- Drives the output gear of a servo and carries the wheel that turns it. Datum: its lower end, on the axis.
- Runs on a fixed, hardened pin of 2.00 mm.
- Output gear: module 0.4, 39 teeth, 20°, shift −0.4, 10.4 mm away, z 0 to 3.5; ratio 3:1.
- Carried wheel: 13.8 mm across, 2.0 mm thick, z 3.8 to 5.8, fitted from above.
- Axially it stands on another gear's collar at z 0, under a bush face at z 6.1. A turning bell passes 4.0 mm from the axis.
- At stall: 0.64 N·m, 227 N at the output mesh, 325 N in all on the pin. About 260 rpm, greased.
- 1,500 needed each year.

This pinion carries the largest tooth force, so it is case-hardened 16MnCr5, turned, reamed and hobbed. Thirteen teeth give 3:1 at 10.4 mm. A shift of +0.4 avoids undercut and leaves 1.2 mm of metal between tooth root and bore.

The bore is 2.03 mm and runs on the pin over the whole 5.95 mm, less a 0.1 mm lead-in at each end. That spreads 325 N to about 28 MPa. A shorter bearing would raise it in proportion.

The teeth run on through the wheel's place, turned down there from 6.2 to 5.6 mm. The wheel keys onto this stub and stops on the step at z 3.8. A 4 mm collar on top, 0.15 mm high, takes the thrust inside the tooth roots and leaves 0.15 mm of float.

The model, in CadQuery:

```python
"""Third pinion."""

import math
import cadquery as cq

SMALL_LEAD_IN = 0.15
PIN_LEAD_IN = 0.1
COARSE = 0.4
PRESSURE_ANGLE = 20
COARSE_SHIFT = 0.4
THIRD_PINION = (COARSE, 13, COARSE_SHIFT)
THINNING, TOPPING = 0.015, 0.15  # off each tooth for backlash, mm; off a pinion's tips, modules
THIRD_STUB_D = 5.6
DECK = 13.6
FIRST_W, SECOND_W, THIRD_W, OUTPUT_W = 0.8, 1.0, 2.0, 3.5  # face widths
GEAR_GAP = 0.3
RUN_D = 2.03
THIRD_COLLAR_D = 4
COLLAR_T = 0.15
FOOT_T = 0.2
FIRST_Z = DECK + FOOT_T
SECOND_Z = FIRST_Z + FIRST_W + GEAR_GAP
OUTPUT_Z = SECOND_Z + SECOND_W + GEAR_GAP  # height in the servo of this pinion's lower end, which is z 0 in the model
BELL_TOP = OUTPUT_Z + OUTPUT_W
THIRD_Z = BELL_TOP + GEAR_GAP
THIRD_PINION_L = THIRD_Z + THIRD_W - OUTPUT_Z


def turned(*profile):
    """A body of revolution about z, from (diameter, z) corners."""
    return cq.Workplane("XZ").polyline([(d / 2, z) for d, z in profile]).close().revolve(360, (0, 0, 0), (0, 1, 0))


def tip_diameter(gear):
    module, teeth, shift = gear
    return round(module * (teeth + 2 + 2 * shift - 2 * TOPPING * (shift > 0)), 2)


def flank(gear, thinning, out_to, steps=4):
    """(radius, half angle of the tooth) along an involute flank, from the root circle outward."""
    module, teeth, shift = gear
    angle, pitch = math.radians(PRESSURE_ANGLE), module * teeth / 2
    base, root = pitch * math.cos(angle), pitch - module * (1.25 - shift)
    involute = lambda a: math.tan(a) - a
    at_base = (module * (math.pi / 2 + 2 * shift * math.tan(angle)) - thinning) / (2 * pitch) + involute(angle)
    start = max(base, root)
    radii = [start + (out_to - start) * (k / steps) ** 1.5 for k in range(steps + 1)]
    points = [(r, at_base - involute(math.acos(min(1, base / r)))) for r in radii]
    return ([(root, at_base)] if root < base - 0.02 else []) + points


def tooth_gaps(gear, length, thinning=THINNING):
    """The room between a spur gear's teeth, with a tooth on +x."""
    teeth, outside = gear[1], tip_diameter(gear) / 2
    side = [(r * math.cos(math.pi / teeth - half), r * math.sin(math.pi / teeth - half)) for r, half in flank(gear, thinning, outside + 0.02)]
    other = [(x, -y) for x, y in side]
    gap = (
        cq.Workplane("XY")
        .moveTo(*side[-5])
        .spline(side[-4:], includeCurrent=True)
        .lineTo(outside + 0.3, 0)
        .lineTo(*other[-1])
        .spline(other[-2:-6:-1], includeCurrent=True)
        .polyline(other[:-5][::-1] + side[:-5], includeCurrent=True)
        .close()
        .extrude(length)
        .val()
    )
    return cq.Workplane("XY").polarArray(0, 180 / teeth, 360, teeth).eachpoint(lambda loc: gap.moved(loc))


def pinion(gear, length, blank):
    """Teeth hobbed along the whole length of a turned blank."""
    return turned(*blank).cut(tooth_gaps(gear, length))


def running_bore(low, high):
    """The room of a gear's bore on the centre pin, with a lead-in at each end."""
    return turned((0, low), (RUN_D + 2 * PIN_LEAD_IN, low), (RUN_D, low + PIN_LEAD_IN), (RUN_D, high - PIN_LEAD_IN), (RUN_D + 2 * PIN_LEAD_IN, high), (0, high))


tip, step, high = tip_diameter(THIRD_PINION), THIRD_PINION_L - THIRD_W, THIRD_PINION_L + COLLAR_T
hub = pinion(THIRD_PINION, THIRD_PINION_L, [(0, 0), (tip, 0), (tip, step), (THIRD_STUB_D, step), (THIRD_STUB_D, THIRD_PINION_L - SMALL_LEAD_IN), (THIRD_STUB_D - 2 * SMALL_LEAD_IN, THIRD_PINION_L), (0, THIRD_PINION_L)])
collar = cq.Workplane("XY").circle(THIRD_COLLAR_D / 2).extrude(high)

result = hub.union(collar).cut(running_bore(0, high))
```
